The electronics of an outdoor measuring trolley lie in a sheet-metal tray under a thin screwed lid. The joint between them has to reach IP65.

- Tray: 704 x 271 mm over its walls. Its rim turns outward, and the flat part runs from 1.5 to 22.5 mm outside the walls.
- Ten posts on the rim hold the lid 2.5 mm above it. They stand in 7.1 mm holes, centred 15 mm outside the walls, up to 230 mm apart.
- Lid: 1 mm aluminium, with a 10 mm skirt turned down round its edge, outside the rim. Even so it can't press hard between the posts.
- The lid comes off for service, and the seal must stay in place on the tray.
- 20 a year; no money for a mould.

A 1 mm lid with posts 230 mm apart needs a seal that gives way under little force, so I choose soft closed-cell foam instead of solid rubber. The sheet is 4 mm thick. The posts stop the lid at 2.5 mm, which squeezes the foam there by 37% whatever the screws' torque. Between the posts the foam lifts the lid and is squeezed less. The lid's skirt limits that lift; a flat sheet would rise until the foam was hardly squeezed. I have no figure for the squeeze left midway between posts, so the first tray must pass the IP65 water jet there. If it leaks, the long sides need more posts.

The strip is 8 mm wide and starts where the rim becomes flat, 1.5 mm outside the walls. It ends at 9.5 mm, 2 mm short of the post holes, so the screws stay outside the sealed line. The corners have radii of 1 mm inside and 9 mm outside, which keeps the width constant.

It is laser-cut as one closed frame of 723 x 290 mm. That wastes the sheet in the middle but leaves no butt joint to leak. Its self-adhesive side holds it on the tray.

The part in build123d (millimetres):

```python
"""Gasket."""

from build123d import *

Z = Vector(0, 0, 1)
BEND_RADIUS = 1.5
TRAY_X = 352
TRAY_FRONT = -173
TRAY_BACK = 98
FOAM = 4
GASKET_WIDTH = 8


def outline(corners):
    """A flat face through (x, y) corners; a third number rounds that corner."""
    with BuildSketch() as sketch:
        with BuildLine():
            Polyline(*[corner[:2] for corner in corners], close=True)
        make_face()
        for x, y, radius in (corner for corner in corners if len(corner) == 3):
            fillet(sketch.vertices().sort_by_distance((x, y, 0))[0], radius)
    return sketch.sketch.face()


def corners_of(x0, y0, x1, y1):
    return [(x0, y0), (x1, y0), (x1, y1), (x0, y1)]


def round_tray(grow):
    """Corners of a rectangle so far outside the tray's walls."""
    return corners_of(-TRAY_X - grow, TRAY_FRONT - grow, TRAY_X + grow, TRAY_BACK + grow)


with BuildPart() as gasket:
    for grow, radius, mode in ((BEND_RADIUS + GASKET_WIDTH, 1 + GASKET_WIDTH, Mode.ADD), (BEND_RADIUS, 1, Mode.SUBTRACT)):
        extrude(outline([(*corner, radius) for corner in round_tray(grow)]), FOAM, dir=Z, mode=mode)

result = gasket.part
```
